High on a pool cleaner a curved band carries a small float. The band can't be threaded through anything, because both its ends are wider, so the float has to be closed round it.

Where the float sits, the band is straight for 74.2 mm. There it is 9 mm wide and 4.3 mm thick; at both ends of this length it widens to 15 mm, in shoulders that lean back by 2° of draft. The float must not slide along it. Design one piece that makes the whole float when two of them are put together, on a seam at the middle of the band's width.

The air inside must stay sealed at 1.3 m of depth, in sun and chlorinated water, although the band runs right through. The float is handled and knocked. Two per cleaner: 60,000 pieces a year.

Since the band runs through, the air has to be kept in two chambers, one on each side of it, each with its own closed seam. Part of each seam runs along a wall deep beside the band, where a welding horn can't press. So the part is ABS, in a compound stabilised against sunlight and chlorine, and is solvent cemented.

To make both halves alike, each has a tongue round one chamber and a seat round the other. The tongue reaches 0.7 mm into the wall and is 1.5 mm high, with a 0.05 mm gap for the cement. Its tapered tip lines the halves up.

The piece is 74 mm long on its axis, 0.2 mm less than the band's straight. Its ends are shallow cones and the band's shoulders lean back, which opens about 0.4 mm more at each end, so the wide ends hold it with about 1 mm to spare. It is 32.8 mm across, and a smaller bulge on the outer side adds air. Walls are about 1.7 mm. The slot for the band is 4.6 mm deep, half its width and a little more. It is that deep only in the two end walls; between them it opens into a hollow that runs up to the shell. Water gets in there, so only the two chambers count as air.

Every hollow opens toward the seam, so a two-plate mould is enough.

The model, in FreeCAD:

```python
"""Oval half. Two like halves close round the band, here called the arm. A tongue runs all round one chamber, and is cemented into the other half's seat."""

import math

import FreeCAD as App
import Part
from FreeCAD import Vector

BORE_DRAFT = 0.6
BAND_THICK = 4.5
ARM_NECK = 9
OVAL_LENGTH, OVAL_R, OVAL_END_R, OVAL_WALL = 74, 16.4, 6.6, 1.7
OVAL_GAP = BAND_THICK / 2 + 0.1
OVAL_TONGUE = (0.7, 1.5, 0.2)                       # its reach into the wall, its height and its lead-in
CEMENT_GAP = 0.05                                   # between the tongue and its seat
CHEEK_LENGTH, CHEEK_R, CHEEK_AT = 59, 12.2, Vector(-2, 0, 8.6)


def arc_face(start, middle, end, corners):
    """A face bounded by an arc and by straight lines from its end through the corners."""
    arc = Part.Arc(start, middle, end).toShape()
    lines = Part.makePolygon([end, *corners, start])
    return Part.Face(Part.Wire([arc] + lines.Edges))


def lemon(length, radius, end_radius):
    """A pointed oval about x, with shallow cones for ends."""
    half = length / 2
    profile = arc_face(
        Vector(0.3 - half, end_radius, 0), Vector(0, radius, 0), Vector(half - 0.3, end_radius, 0),
        [Vector(half, 0, 0), Vector(-half, 0, 0)],
    )
    return profile.revolve(Vector(0, 0, 0), Vector(1, 0, 0), 360)


def upper_half(solid):
    """What lies above the seam."""
    size = 2 * OVAL_LENGTH
    return solid.common(Part.makeBox(size, size, size, Vector(-size / 2, -size / 2, 0)))


def oval_slot():
    """The way of the arm's neck through the oval."""
    height = ARM_NECK / 2 + 0.1
    low = OVAL_GAP + 0.025
    top = low - height * math.tan(math.radians(BORE_DRAFT))
    x = -OVAL_LENGTH
    profile = Part.makePolygon([
        Vector(x, -low, 0), Vector(x, low, 0), Vector(x, top, height), Vector(x, -top, height), Vector(x, -low, 0),
    ])
    return Part.Face(profile).extrude(Vector(2 * OVAL_LENGTH, 0, 0))


def oval_tongue(side, grow, bottom, top):
    """The outline of one chamber at the seam, grown into its walls."""
    half, wall = OVAL_LENGTH / 2 - OVAL_WALL - 0.15 + grow, OVAL_GAP + OVAL_WALL - grow
    end = OVAL_END_R - 0.8 + 0.6 * grow
    profile = arc_face(
        Vector(-half, side * end, bottom),
        Vector(0, side * (OVAL_R - OVAL_WALL + grow), bottom),
        Vector(half, side * end, bottom),
        [Vector(half, side * wall, bottom), Vector(-half, side * wall, bottom)],
    )
    return profile.extrude(Vector(0, 0, top - bottom))


reach, high, lead = OVAL_TONGUE

room = lemon(OVAL_LENGTH - 2 * OVAL_WALL, OVAL_R - OVAL_WALL, OVAL_END_R - 0.8)
room = room.fuse(lemon(CHEEK_LENGTH - 3 * OVAL_WALL, CHEEK_R - OVAL_WALL, 1).translated(CHEEK_AT)).removeSplitter()
room = upper_half(room)
# two walls beside the arm seal the chambers
rise = OVAL_R + CHEEK_AT.z
flare = rise * math.tan(math.radians(BORE_DRAFT))
for side in (1, -1):
    middle = side * (OVAL_GAP + (OVAL_WALL + 0.05) / 2)
    low = (OVAL_WALL - 0.05) / 2
    top = low + flare
    x = -OVAL_LENGTH / 2
    profile = Part.makePolygon([
        Vector(x, middle - low, 0), Vector(x, middle + low, 0),
        Vector(x, middle + top, rise), Vector(x, middle - top, rise),
        Vector(x, middle - low, 0),
    ])
    room = room.cut(Part.Face(profile).extrude(Vector(OVAL_LENGTH, 0, 0)))

half = lemon(OVAL_LENGTH, OVAL_R, OVAL_END_R)
half = half.fuse(lemon(CHEEK_LENGTH, CHEEK_R, 1).translated(CHEEK_AT)).removeSplitter()
half = upper_half(half)
half = half.cut(room)
half = half.cut(oval_slot())

# its tip slips into the seat, and lines the halves up
tongue = oval_tongue(1, reach, -high, 0)
tongue = tongue.makeChamfer(lead, [e for e in tongue.Edges if e.CenterOfMass.z < 0.01 - high])
tongue = tongue.cut(oval_tongue(1, 0, -high, 0))
half = half.fuse(tongue).removeSplitter()
half = half.cut(oval_tongue(-1, reach + CEMENT_GAP, 0, high + CEMENT_GAP))

result = half.removeSplitter()
Part.show(result)
```
